Inside a robot's hand, a short shaft takes its drive from a mitre gear and turns the wave generator of the last reducer. All stations run forward from the point where the two gear axes cross.

- Mitre gear: 8 mm bore, hub ends at 20 mm, with a shim of about 0.5 mm behind it to set the backlash. An M3 set screw in the hub, opposite the key, holds it on the shaft.
- Two ball bearings, 10 × 19 × 5 mm, at 23 to 28 mm and 34 to 39 mm. Their holder keeps the outer rings from moving outward, with a shoulder in front and a circlip behind. The circlip has 0.1 mm of play in its groove.
- Wave generator: 8 mm bore, from 41 to 51 mm.
- Both hubs have keyways for 2 × 2 × 8 mm keys.

Peak torque is 0.375 N m, at up to 4,480 rpm. The gear pushes with 45 N sideways and 12 N forward along the shaft. The wave generator adds up to 43 N along it, forward when it drives and backward when it brakes. The gear mesh must not shift in use, and the wave generator must not creep off. 1,000 a year.

Torque hardly matters: 16 × 375 / (π × 6.8³) = 6 MPa where the keyways weaken the 8 mm ends. The bores of the bought parts set the diameters, and the shoulders do the real work.

A collar of 12.5 mm fills the 6 mm between the bearings. As the holder stops the outer rings from moving outward, the collar holds the shaft both ways, but only to within the circlip's 0.1 mm. In braking, the wave generator pushes back with up to 2 × 30,000 / 35.6 × 0.07 × tan 20° = 43 N, against the gear's 12 N. The shaft then slides back 0.1 mm and takes 2 × 0.1 × sin 45° × tan 20° = 0.05 mm off the gear mesh, which is all its backlash. So a shim ring of 16 × 18.9 mm must go between the circlip and the rear bearing, picked from 0.1 mm up until at most 0.05 mm of end play is left. That leaves the mesh about half its backlash. The journals are 10.01 mm, a light press fit.

Each end steps down to 7.98 mm, so the hubs slide on. The rear step lies at 20.5 mm, where the shim rests. The front step, at 41 mm, stops the wave generator. The shaft ends at 50.5 mm, half a millimetre inside that hub, so an M3 screw in the end clamps the hub firmly.

Both keyways are 1.2 mm deep and on the same side, so they are milled in one clamping. The shaft is turned from C45 bar, and the journals are ground after that.

CAD program (build123d, mm):

```python
"""Bevel shaft."""

import math
from typing import NamedTuple
from build123d import *

O, X, Y, Z = Vector(0, 0, 0), Vector(1, 0, 0), Vector(0, 1, 0), Vector(0, 0, 1)
PITCH = {3: 0.5, 4: 0.7, 5: 0.8, 6: 1, 8: 1.25, 10: 1.5, 12: 1.75, 14: 1, 23: 1, 32: 1.5}
POINT = 140  # angle of a drill's point
FIT = 0.04  # clearance of a pilot or a slip fit, taken off the shaft
TIGHT, SLIP = 0.01, 0.02  # on a journal (m6, for bearings with C3 play; half of it on 6 mm), and off the seat of a hub
LEAD_IN, RAMP = 0.5, 15  # how far a cutting tool overshoots the surface, and the slope that leads a lip onto its track


def facing(at, out, x=None):
    return Plane(at, x_dir=x or (Y if abs(out.X) > 0.5 else X), z_dir=out)


def on(at, out, x=None, turn=0):
    """The place of a piece whose own z axis points along out."""
    return Location(facing(at, out, x)) * Rot(0, 0, turn)


class Holes(NamedTuple):
    """Like holes: their mouths, the way out of them, diameter and depth."""
    at: list
    out: Vector
    d: float
    depth: float
    kind: str = "drill"  # or tap, ream, flat
    blind: bool = False

    @property
    def core(self):
        return {"tap": round((self.d - PITCH.get(self.d, 0)) * 20) / 20, "ream": self.d - 0.2}.get(self.kind, self.d)

    @property
    def drilled(self):
        return self.depth + {"tap": 3 * PITCH.get(self.d, 0), "ream": 1}.get(self.kind, 0) * self.blind

    @property
    def floors(self):
        return [Vector(p) - self.out * self.depth for p in self.at]


class Round(NamedTuple):
    """A turned shape, outside and inside, each as station, diameter, station, diameter, ..., station."""
    outside: tuple
    inside: tuple = ()
    edge: float = 0.3
    ramp: float = 0  # length of a lip's lead-in, at the first station


class Slot(NamedTuple):
    """A keyway or a zero notch: the middle of its floor, the ways out of it and along it, its length and depth."""
    at: Vector
    out: Vector
    along: Vector
    length: float
    depth: float
    wide: float = 2


FOREARM_LENGTH = 835
BEARINGS = {"626": (6, 19, 6), "6700": (10, 15, 4), "6800": (10, 19, 5), "6803": (17, 26, 5), "6807": (35, 47, 7), "6811": (55, 72, 9), "6903": (17, 30, 7),
            "RB2508": (25, 41, 8)}
KEY_HIGH = {2: 0.8, 3: 1.2, 5: 2, 6: 2.5}  # DIN 6885: how far a key of that width stands out of its shaft
TWIST_APEX = 92.5
TUBE_BEARING_AT = 150
KEY_WIDE, KEY_LENGTH = 2, 8  # DIN 6885 A, under every hub of the wrist
END_SCREW = (3, 8)
TUBE_SHOULDER, ROOT_BEARING_AT = FOREARM_LENGTH - TUBE_BEARING_AT - BEARINGS["6903"][2], 205.5
ROD_BEARING_AT = 66  # behind the axis on which the hand bends
ROD_END_AT, ROD_MITRE_BACK = FOREARM_LENGTH - ROD_BEARING_AT, FOREARM_LENGTH - TWIST_APEX - 20
ROD_SHOULDER = ROD_END_AT - BEARINGS["626"][2]
NEEDLE_SEAT, NEEDLE_FLOORS = 12, (239, 584)
SLEEVE_AT = TUBE_SHOULDER - 14
DRIVE_TUBE = Round((128, 17 - FIT, ROOT_BEARING_AT - 0.5, 17 + TIGHT, ROOT_BEARING_AT + 5, 20, SLEEVE_AT, 17 + TIGHT, TUBE_SHOULDER + 7, 17 - SLIP, 699),
                   (128, NEEDLE_SEAT, NEEDLE_FLOORS[0], 11.8, NEEDLE_FLOORS[0] + 1, 10, NEEDLE_FLOORS[1] - 1, 11.8, NEEDLE_FLOORS[1], NEEDLE_SEAT, 699), ramp=3)
DRIVE_ROD = Round((86, 5.5, 89, 6.8, 106, 8, ROD_SHOULDER, 6 + TIGHT / 2, ROD_END_AT - 0.5))
SIDE_STACK, NOSE_STACK = (31, 41), (23, 34)  # where the two bearings of a spindle begin
SHIM = (8, 14, 0.5)  # DIN 988, behind every mitre gear on a short shaft: picked from 0.1 to 0.9 in steps of 0.05, until the pair has 0.05 of backlash
SPLINE_AT, WAVE_HUB_END = 41, 51  # where the wave generator's hub begins and ends
PULLEY_BACK, PULLEY_FLOOR, PULLEY_KEY = 51.5, 61.5, 56.3
PULLEY_END = (12.5, SIDE_STACK[1], 10 + TIGHT, PULLEY_BACK, 8 - SLIP, PULLEY_FLOOR - 0.5)
BEND_SHAFT = Round((12, 8 - SLIP, 28 + SHIM[2], 10 + TIGHT, 36, *PULLEY_END), edge=0.2)
TWIST_SHAFT = Round((8, 8 - SLIP, 20 + SHIM[2], 10 + TIGHT, 36, *PULLEY_END), edge=0.2)
BEVEL_SHAFT = Round((8, 8 - SLIP, 20 + SHIM[2], 10 + TIGHT, 28, 12.5, NOSE_STACK[1], 10 + TIGHT, SPLINE_AT, 8 - SLIP, WAVE_HUB_END - 0.5), edge=0.2)
INPUT_BEARING_AT = 23
INPUT_SHAFT = Round((INPUT_BEARING_AT + 0.5, 6 + TIGHT / 2, 29.5, 8 - SLIP, 40, *PULLEY_END), edge=0.2)
SHAFTS = {"Drive tube": (DRIVE_TUBE, [TUBE_SHOULDER + 15], []), "Drive rod": (DRIVE_ROD, [ROD_MITRE_BACK + 6], [1]),
          "Bend shaft": (BEND_SHAFT, [22, PULLEY_KEY], [1]), "Twist shaft": (TWIST_SHAFT, [14, PULLEY_KEY], [1]),
          "Bevel shaft": (BEVEL_SHAFT, [14, 45.8], [1]), "Input shaft": (INPUT_SHAFT, [35, PULLEY_KEY], [1, -1])}


def steps(row):
    """(diameter, from, to) for each step of a turned outside or inside."""
    return [(row[k], row[k - 1], row[k + 1]) for k in range(1, len(row), 2)]


def contour(row, edge, way, ramp=0):
    """Points (radius, station) along an outside (way 1) or inside (way -1), with every free edge chamfered."""
    points, found = [], steps(row)
    for k, (d, start, end) in enumerate(found):
        rise = [way * (d - found[j][0]) / 2 if 0 <= j < len(found) else d for j in (k - 1, k + 1)]
        r = d / 2
        points += [(r - way * edge, start), (r, start + edge)] if d and rise[0] > edge else [(r, start)]
        points += [(r, end - edge), (r - way * edge, end)] if d and rise[1] > edge else [(r, end)]
    if ramp:
        points[:2] = [(row[1] / 2 - ramp * math.tan(math.radians(RAMP)), row[0]), (row[1] / 2, row[0] + ramp)]
    return points


def spin(points, at=O, along=Z, mode=Mode.ADD, corners=()):
    """Revolves an outline of (radius, station); corners: (point, radius) to round."""
    across = facing(at, along).x_dir
    with BuildSketch(Plane(at, x_dir=across, z_dir=across.cross(along))) as half:
        with BuildLine():
            Polyline(*points, close=True)
        make_face()
        for point, radius in corners:
            fillet(half.vertices().sort_by_distance(point)[0], radius)
    revolve(half.sketch.faces(), Axis(at, along), mode=mode)


def turned(shape, at=O, along=Z, mode=Mode.ADD):
    inside = shape.inside or (shape.outside[0], 0, shape.outside[-1])
    spin(contour(shape.outside, shape.edge, 1, shape.ramp) + contour(inside, shape.edge, -1)[::-1], at, along, mode)


def drill(*groups):
    for holes in groups:
        r, core = holes.d / 2, holes.core / 2
        if holes.blind:
            tip = holes.drilled + core / math.tan(math.radians(POINT / 2))
            end = [(r, holes.depth), (core, holes.depth), (core, holes.drilled), (0, tip)]
        else:
            depth = holes.depth + LEAD_IN * (holes.kind != "flat")
            end = [(r, depth), (0, depth)]
        half = Face(Wire.make_polygon([(x, 0, -z) for x, z in dict.fromkeys([(0, -LEAD_IN), (r, -LEAD_IN), *end])]))
        tool = Solid.revolve(half, 360, Axis.Z)
        add([tool.moved(on(p, holes.out)) for p in holes.at], mode=Mode.SUBTRACT)


def mill_slots(*slots):
    for slot in slots:
        with BuildSketch(facing(slot.at, slot.out, slot.along)) as outline:
            SlotOverall(slot.length, slot.wide)
        extrude(outline.sketch, slot.depth + LEAD_IN, mode=Mode.SUBTRACT)


def diameter_at(row, station):
    return next(d for d, start, end in steps(row) if start <= station <= end)


def key_slots(name):
    shape, stations, _ = SHAFTS[name]
    deep = KEY_WIDE - KEY_HIGH[KEY_WIDE]
    return [Slot(Vector(round(diameter_at(shape.outside, station)) / 2 - deep, 0, station), X, Z, KEY_LENGTH, deep, KEY_WIDE) for station in stations]


def end_taps(name):
    shape, _, ways = SHAFTS[name]
    return [Holes([Z * shape.outside[-(way > 0)]], Z * way, *END_SCREW, "tap", True) for way in ways]


name = "Bevel shaft"

with BuildPart() as piece:
    turned(SHAFTS[name][0])
    mill_slots(*key_slots(name))
    drill(*end_taps(name))

result = piece.part
```
